On a breath analyser, a sample line and a breath hose leave side by side above a cross bar. One part must hold both to the bar. The datum is the line's axis, horizontal; depths run forward from the cover behind.

- Line: a metal bush, 44 mm across and 42 long, with M5 threads in its underside at depths 16 and 30.
- Bar: its top is 35 below the axis, from depth 8 to 48, with a slot for M6 nuts at depth 28.
- Hose: an elbow fitting on an axis 47 to the right, seen from the front, at the same height. It has an M16 x 1.5 stub 15 long and a thin nut, 24 across flats and 8 high. The elbow's body is 21 across and turns when fitted. The nut cannot be reached with a spanner.
- Load: 1 kg on the bush, and 10 N from the hose in any direction.
- 30 a year.

A round cradle, a hexagon pocket and a counterbored foot in one piece would take several set-ups to mill. At 30 a year, sintered PA12 makes them at no extra cost, and 10 N is little for it.

The cradle wraps the bush to 4 mm below its axis, so the bush drops in from above. Two M5 screws come up from below. Their heads sink into 8 mm deep seats and leave the foot flat on the bar.

The hose fitting goes through a wall 6 mm thick. Of its 15 mm stub, 9 mm remains for the 8 mm nut. The nut sits in a hexagon pocket with 0.6 mm of play, so it needs no spanner. In front, the room round the elbow is cleared to 37 mm across.

The foot is 6 mm thick and 130 mm wide. Its two M6 holes lie outside both fittings, where a key reaches them.

CAD program (OpenSCAD, mm):

```openscad
// Root saddle. Cradles the root bush, and holds the black hose's fitting beside it, its nut in a hexagon pocket; the origin lies on the line's axis, in the cover's front face, and depths run toward -y.

$fn = 96;
eps = 0.01;

CLEAR_5 = 5.5;
CLEAR_6 = 6.6;
PROFILE = 40;
HALF = PROFILE / 2;
BEAM_X = -77;
BAR_Z = 1250;
BAR_Y = -100;
ROOT = [BEAM_X, -72, 1305];  // where the line passes the cover's face
ROOT_D = 44;
SADDLE_W = 30;
SADDLE_FOOT = 6;
SADDLE_EARS = [-36, 76];
SADDLE_SCREWS = [-16, -30];
HOSE_X = 47;
HOSE_BOSS = 35;
HOSE_THREAD = 16;
HOSE_NUT = 24;
HOSE_WALL = [-19, -13];
PRINT_PLAY = 0.3;

SADDLE_BASE = BAR_Z + HALF - ROOT.z;
SADDLE_Y = BAR_Y - ROOT.y;
SADDLE_SEAT = 8;

back = SADDLE_Y + 21;
front = SADDLE_Y + 21 - SADDLE_W - 6;
foot = SADDLE_BASE + SADDLE_FOOT;

function point(c) = [c[0], c[1]];
function unit(v) = v / norm(v);

// The arc that rounds a square corner p between its neighbours a and b.
function rounded(a, p, b, r) =
    let (u = unit(a - p), w = unit(b - p))
    [for (t = [0 : 3.75 : 90]) p + r * (u * (1 - sin(t)) + w * (1 - cos(t)))];

// A profile through square corners [u, v] or [u, v, radius].
module outline(corners) {
    n = len(corners);
    polygon([
        for (i = [0 : n - 1])
            let (c = corners[i], p = point(c))
            each len(c) < 3 ? [p]
                : rounded(point(corners[(i + n - 1) % n]), p, point(corners[(i + 1) % n]), c[2])
    ]);
}

module profile() {
    difference() {
        union() {
            outline([
                [SADDLE_EARS[0] - 9, SADDLE_BASE],
                [SADDLE_EARS[1] + 9, SADDLE_BASE],
                [SADDLE_EARS[1] + 9, foot, 2],
                [HOSE_X + HOSE_BOSS / 2, foot, 3],
                [HOSE_X + HOSE_BOSS / 2, -4],
                [-ROOT_D / 2 - 4, -4, 2],
                [-ROOT_D / 2 - 4, foot, 3],
                [SADDLE_EARS[0] - 9, foot, 2]
            ]);
            translate([HOSE_X, 0]) circle(d = HOSE_BOSS);
        }
        circle(d = ROOT_D);
    }
}

module hose_fitting() {
    translate([HOSE_X, front - eps, 0]) rotate([-90, 0, 0]) {
        cylinder(d = HOSE_BOSS + 2, h = HOSE_WALL[0] - front + eps);
        cylinder(d = HOSE_THREAD + 0.5, h = back - front + 2 * eps);
    }
    // nut pocket
    translate([HOSE_X, back + eps, 0]) rotate([90, 0, 0])
        cylinder(r = (HOSE_NUT / 2 + PRINT_PLAY) / cos(30), h = back - HOSE_WALL[1] + eps, $fn = 6);
}

difference() {
    translate([0, back, 0]) rotate([90, 0, 0])
        linear_extrude(height = back - front) profile();

    hose_fitting();

    for (x = SADDLE_EARS)
        translate([x, SADDLE_Y, SADDLE_BASE - eps])
            cylinder(d = CLEAR_6, h = SADDLE_FOOT + 2 * eps);

    for (y = SADDLE_SCREWS)
        translate([0, y, SADDLE_BASE - eps]) {
            cylinder(d = CLEAR_5, h = 20 + eps);
            cylinder(d = 10, h = SADDLE_SEAT + eps);
        }
}
```
